- Carries a cable loom through the middle of an oil-filled robot joint and keeps oil off it.
- It turns with the joint's output, up to 400°/s. Depths count from the output's face.
- Output: a recess 41.4 mm in diameter and 3 mm deep, then a 35.06 mm bore down to 24 mm.
- A hollow shaft of 36.6 mm bore spins round the tube from 24 to 59 mm, 21 times as fast.
- A lip seal for a 35 mm shaft sits at 68 to 75 mm.
- The housing's 37 mm hole ends at 88 mm.
- A PTFE sleeve with a 0.8 mm wall is pressed inside. The loom needs 28 mm clear.
- 80 a year.

The seal fixes the outside at 35 mm and the loom asks for 28 mm inside the sleeve. A 31 mm bore leaves 29.4 mm clear and a 2 mm wall, stiff enough to keep its 0.8 mm gap to the spinning shaft.

I turn it from 303 stainless bar. The seal rubs on it at only 0.12 m/s, but a rusty track would soon leak. Turning marks would pump oil past the lip, so I then polish the track without feed. Bought tube would need its outside turned and polished for the seal in any case.

A collar 41 mm across and 3 mm thick drops into the recess and sets the depth. Retaining compound fills the 0.06 mm in the output's bore, so it both holds the tube and seals it. The tube is 85 mm long: 10 mm past the seal, and 3 mm short of the housing's back. The bore's mouth has a 1 mm bevel for pressing in the sleeve.

The far end enters the seal against the lip. A 0.5 mm bevel would leave it 34 mm across, where a seal for a 35 mm shaft wants about 32 mm: the lip could fold back and leak. So the outside bevel there is 1.5 mm deep and 3 mm long, which brings the end down to 32 mm, and I polish it along with the track, as a burr would cut the lip. The bevel in the bore is only 0.2 mm, which leaves a 0.3 mm rim.

CAD program (OpenSCAD, mm):

```openscad
// Large guide tube. The output's face lies at z = 50, and depths from it run toward -z.

$fn = 96;

SEAL_BEVEL = [1.5, 3];  // at the end that enters the lip seal; depth and length, polished with the track
BORE_BEVEL = 0.2;

thick = 38;
height = 50;
tube_r = 17.5;
tube_bore_r = 15.5;

// The half section, from [radius, z] corners.
module guide_tube_section() {
    end = 3 - thick;
    depth = SEAL_BEVEL[0];
    length = SEAL_BEVEL[1];
    polygon([
        [tube_bore_r, end + BORE_BEVEL],
        [tube_bore_r + BORE_BEVEL, end],
        [tube_r - depth, end],
        [tube_r, end + length],
        [tube_r, height - 3],
        [tube_r + 3, height - 3],
        [tube_r + 3, height],
        [tube_bore_r + 1, height],
        [tube_bore_r, height - 1]
    ]);
}

rotate_extrude() guide_tube_section();
```
